A toy drone's 0.8 mm knurled motor shaft drives a 45-tooth acetal crown wheel at right angles, and this gear on the shaft has to give a 5 to 1 reduction at module 0.3. Measured along the shaft from the crown wheel's axis, the wheel's teeth lie between 6.6 and 7.7 mm, its hub ends at 1.6 mm and the motor's face is at 9.2 mm. It turns at 38,000 rpm with 0.9 mN m, and sees 2.1 mN m when a propeller jams; the gears run without grease in a vented housing, and 400,000 are needed a year.

Five to one against 45 teeth means 9 teeth, on a pitch diameter of 2.7 mm. So few teeth would be badly undercut, so the profile is shifted outward by 0.25 module, which thickens the roots. It also leaves 0.67 mm of material between root and bore.

At a jam the tooth force is 2.1 / 1.35 = 1.6 N. Over the wheel's 1.1 mm face, with a form factor of about 0.25, that is 1.6 / (1.1 x 0.3 x 0.25) = 19 MPa, which PA6 carries. PA6 also runs dry against acetal better than acetal on itself.

The gear is 2.8 mm long, from 5.6 to 8.4 mm. It overlaps the wheel's teeth at both ends, so its place on the shaft isn't critical, and stays 0.8 mm off the motor. The 0.78 mm bore presses onto the knurl. Teeth and bore are moulded from one side of the tool, which keeps them concentric.

The model, in CadQuery:

```python
"""Pinion. Along z, with a tooth toward +y. The crown wheel's axis is at z = 0, and the motor lies toward -z."""

import math
import cadquery as cq

MOTOR_SHAFT = 0.8
MODULE = 0.3
PINION_TEETH = 9
PINION_SHIFT = 0.25
PINION_X = (-8.4, -5.6)


def tan(angle):
    return math.tan(math.radians(angle))


def polar(r, angle):
    return r * math.cos(math.radians(angle)), r * math.sin(math.radians(angle))


PINION_R = MODULE * PINION_TEETH / 2
BASE_R = PINION_R * math.cos(math.radians(20))
TIP_R, ROOT_R = PINION_R + MODULE * (0.9 + PINION_SHIFT), PINION_R - MODULE * (1.2 - PINION_SHIFT)


def half_tooth(r):
    """Half the angle of a pinion tooth at that radius, in radians."""
    involute = lambda a: math.tan(a) - a
    at_pitch = (math.pi / 2 + 2 * PINION_SHIFT * tan(20)) / PINION_TEETH
    return at_pitch + involute(math.radians(20)) - involute(math.acos(min(BASE_R / r, 1)))


flank = (BASE_R, (BASE_R + TIP_R) / 2 - 0.04, TIP_R)
gap = math.degrees(half_tooth(BASE_R))

profile = cq.Workplane("XY", origin=(0, 0, PINION_X[0])).moveTo(*polar(BASE_R, 90 - gap))
for k in range(PINION_TEETH):
    middle = 360 * k / PINION_TEETH + 90
    up, down = ([polar(r, middle + s * math.degrees(half_tooth(r))) for r in flank] for s in (-1, 1))
    profile = (
        profile.threePointArc(up[1], up[2])
        .lineTo(*down[2])
        .threePointArc(down[1], down[0])
        .lineTo(*polar(ROOT_R, middle + gap))
        .lineTo(*polar(ROOT_R, middle + 360 / PINION_TEETH - gap))
    )
    if k < PINION_TEETH - 1:
        profile = profile.lineTo(*polar(BASE_R, middle + 360 / PINION_TEETH - gap))

result = (
    profile.close()
    .moveTo(0, 0)
    .circle(MOTOR_SHAFT / 2 - 0.01)
    .extrude(PINION_X[1] - PINION_X[0])
)
```
